A valve's diaphragm is clamped at its centre between two of these discs, set face to face on a 12 mm shank, so 10,000 are needed a year. Measured from the plane where the pair meets, the diaphragm is 2.4 mm thick and centred on it, with an inner bead 4.8 mm high between radii 25 and 28 mm; a 12 x 2 O-ring seals the shank at the same plane, and a 30 mm washer bears on each outer face. The pair takes up to 8.2 kN from water at 10 bar and lands on ribs at the ends of its stroke, while the diaphragm rolls over its edge and needs at least 9 mm to the surrounding 112 mm flange bore; nut torque must not change the rubber's squeeze.

To keep torque out of the rubber, the hubs of the two discs meet metal to metal. The clamping land lies 1 mm back from that plane, so a pair closes the 2.4 mm diaphragm to 2.0 mm, a squeeze of 17%. A groove 2 mm deep squeezes the bead alike and keys it against being pulled out.

The disc is 92 mm across and 6 mm thick, which leaves 10 mm for the roll. Its rim is rounded at 3 mm where the rubber lies on it.

A countersink at the bore forms half of the O-ring's seat; two of them face to face close on the cord.

With hub, groove and rounded rim on one face, the disc suits investment casting, in stainless 304 against wet corrosion. One die serves both places. The sprue stands at the centre, where the 12.3 mm hole is drilled and takes it away.

The model, in CadQuery:

```python
"""Support disc. Two lie face to face: their hubs meet and set the squeeze, a groove catches the bead, a land clamps, and the roll lies on the rounded rim."""

import cadquery as cq

RIM_T = 2
ROLL_EDGE = 3
DIAPHRAGM_T = 2.4
STUD_D = 12
STUD_HOLE = 12.3
DISC_D = 92
DISC_T = 6
HUB_R = 23.5
RECESS_R = 28
RECESS_H = 2
DISC_LAND = 6
VEE_R = STUD_D / 2 + 2.05  # two countersinks, face to face, close on a stud's O-ring


def outline(*corners):
    """A face through corners (u, v); a third number rounds that corner."""
    points = [c[:2] for c in corners]
    face = cq.Sketch().polygon(points + points[:1])
    for u, v, radius in (c for c in corners if len(c) == 3):
        face = face.reset().vertices(cq.selectors.NearestToPointSelector((u, v, 0))).fillet(radius)
    return face.reset()


def revolved(*corners):
    """The solid about Z with corners (radius, z)."""
    return cq.Workplane("XZ").placeSketch(outline(*corners)).revolve(360, (0, 0, 0), (0, 1, 0))


hole, rim, land, face = STUD_HOLE / 2, DISC_D / 2, -RIM_T / 2, -DIAPHRAGM_T / 2

result = revolved((hole, -DISC_T), (hole, hole - VEE_R), (VEE_R, 0), (HUB_R, 0), (HUB_R + 0.2, -RECESS_H, 0.8), (RECESS_R, -RECESS_H, 0.8),
                  (RECESS_R + 0.2, land), (RECESS_R + DISC_LAND, land), (rim - 1.2, face, ROLL_EDGE), (rim + 0.3, face - 2.5, 0.6), (rim - 6, -DISC_T))
```
